A drone's camera hangs from a standard plate, held along its two long edges under the belly. Design the holder for the edge on the right, seen from the front. Hirers fit and remove the camera by hand, outdoors, often in gloves.

Measure forward from the plate's rear edge, and sideways from the aircraft's centre plane.

- Plate: 3 mm thick, 83 mm long, corners bevelled; its right edge lies at 67.8 mm. It arrives from the nose.
- Holes in the plate, 2.4 mm, both at 64 mm sideways: one 5.5 mm forward, one 77 mm forward.
- The plate must click home at the first hole and be locked at the second, so that it can't rattle.
- Fixing: two M3 threads face down, 2 mm behind the belly's surface, 64 mm sideways, 13 and 68 mm forward.
- Load: 8 N at rest, 75 N in a hard landing.
- Reach no more than 32 mm below the belly.
- Quantity: 150 a year.

The plate needs a guide, a stop, a click and a clamp, all in line. One milled rail of 6061 gives them: 85 mm long, 13 wide and 22 deep, anodised against wear.

A groove 3.2 mm high takes the 3 mm plate. At the nose it flares to 5.6 mm, so a gloved hand finds it; at the rear a 2 mm wall stops the plate with its holes in place. The groove's end is flat over the full 3.2 mm: the 1.5 mm radii that a 3 mm cutter leaves at roof and floor would catch the plate's square edge 1 to 1.5 mm short, and neither ball nor cone would then seat in its 2.4 mm hole. So a 2 mm cutter finishes that end and runs 1 mm past roof and floor; it stays 1 mm clear of the plunger's thread. The holder on the left needs the same flat end, or it stops the plate short on its side; this is asked of its designer.

Above the groove stand 12.8 mm of metal. That takes an M5 ball plunger 12 mm long, whose ball drops into the rear hole. Below it the lip is 6 mm thick, which gives an M4 thumb screw its thread. The screw's cone enters the front hole and presses the plate against the groove's roof, so it can't rattle. The lip is far stronger than 75 N asks.

The two fixing screws go up through 6.2 mm wells, and their heads end above the plate's path. A 42 × 7 mm window between them saves weight.

The part in FreeCAD (millimetres):

```python
"""Payload bracket right.

The origin is the middle of the top face, which lies on the belly: 64 mm from the aircraft's centre plane
and 40.5 mm forward of the plate's rear edge. The nose points to -y, and +x away from the centre plane.
POST_YS, RAIL_Y, PLUNGER_Y and LOCK_Y count from a point 13 mm forward of the plate's rear edge.
"""

import FreeCAD as App
import Part
from FreeCAD import Vector

RIGHT = 1
CLEAR = {3: 3.4, 4: 4.5}
HEAD_WELL = 6.2
POST_YS = (-55, 0, 55)
RAIL_W, RAIL_H, RAIL_Y, RAIL_EDGE = 13, 22, (-70, 15), 1.5
RAIL_LIP, RAIL_GROOVE, RAIL_BACK, RAIL_ROOF, RAIL_STOP, RAIL_FLARE = 6, 3.2, 2.5, 3, 2, (3, 1.2)
END_CUTTER = 2  # runs half its width past roof and floor, so that the groove's end is flat and the plate's square edge meets it
PLUNGER_Y = 7.5
PLUNGER_D = 5
RAIL_WINDOW, RAIL_WINDOW_Z = (42, 7), -6.5
LOCK_Y = -64
LOCK_SCREW = (4, 10)
RAIL_MIDDLE, RAIL_L = sum(RAIL_Y) / 2, RAIL_Y[1] - RAIL_Y[0]
RAIL_SCREWS = [(0, y - RAIL_MIDDLE) for y in POST_YS[:2]]
side = RIGHT

(flare_l, flare), front, stop = RAIL_FLARE, -RAIL_L / 2, RAIL_L / 2 - RAIL_STOP
floor, roof = RAIL_LIP - RAIL_H, RAIL_LIP + RAIL_GROOVE - RAIL_H

# body, with its lower long edges chamfered
w = RAIL_W / 2
section = [(-w, 0), (-w, RAIL_EDGE - RAIL_H), (RAIL_EDGE - w, -RAIL_H),
           (w - RAIL_EDGE, -RAIL_H), (w, RAIL_EDGE - RAIL_H), (w, 0), (-w, 0)]
profile = Part.makePolygon([Vector(x, front, z) for x, z in section])
rail = Part.Face(profile).extrude(Vector(0, RAIL_L, 0))

# groove, open at the front and on one side
x = side * (RAIL_W / 2 - RAIL_BACK)
r = END_CUTTER / 2
outline = [(stop - END_CUTTER, roof), (front + flare_l, roof), (front, roof + flare),
           (front, floor - flare), (front + flare_l, floor), (stop - END_CUTTER, floor)]
points = [Vector(x, y, z) for y, z in outline]
edges = [Part.LineSegment(a, b).toShape() for a, b in zip(points, points[1:])]
edges += [
    Part.Arc(points[-1], Vector(x, stop - r, floor - r), Vector(x, stop, floor)).toShape(),
    Part.LineSegment(Vector(x, stop, floor), Vector(x, stop, roof)).toShape(),
    Part.Arc(Vector(x, stop, roof), Vector(x, stop - r, roof + r), points[0]).toShape(),
]
rail = rail.cut(Part.Face(Part.Wire(edges)).extrude(Vector(-side * RAIL_W, 0, 0)))

# window
r = RAIL_WINDOW[1] / 2
end = RAIL_WINDOW[0] / 2 - r
low, high = RAIL_WINDOW_Z - r, RAIL_WINDOW_Z + r
a, b = Vector(-RAIL_W, -end, low), Vector(-RAIL_W, end, low)
c, d = Vector(-RAIL_W, end, high), Vector(-RAIL_W, -end, high)
window = Part.Wire([
    Part.LineSegment(a, b).toShape(),
    Part.Arc(b, Vector(-RAIL_W, end + r, RAIL_WINDOW_Z), c).toShape(),
    Part.LineSegment(c, d).toShape(),
    Part.Arc(d, Vector(-RAIL_W, -end - r, RAIL_WINDOW_Z), a).toShape(),
])
rail = rail.cut(Part.Face(window).extrude(Vector(2 * RAIL_W, 0, 0)))

down = Vector(0, 0, -1)
for x, y in RAIL_SCREWS:
    rail = rail.cut(Part.makeCylinder(CLEAR[3] / 2, RAIL_H + 2, Vector(x, y, 1), down))
    rail = rail.cut(Part.makeCylinder(HEAD_WELL / 2, RAIL_H, Vector(x, y, -RAIL_ROOF), down))

# the plunger and lock screw holes end inside the groove
middle = (floor + roof) / 2
rail = rail.cut(Part.makeCylinder(PLUNGER_D / 2, 1 - middle, Vector(0, PLUNGER_Y - RAIL_MIDDLE, 1), down))
if side == RIGHT:
    rail = rail.cut(Part.makeCylinder(LOCK_SCREW[0] / 2, middle + RAIL_H + 1, Vector(0, LOCK_Y - RAIL_MIDDLE, -RAIL_H - 1)))

result = rail
Part.show(result)
```
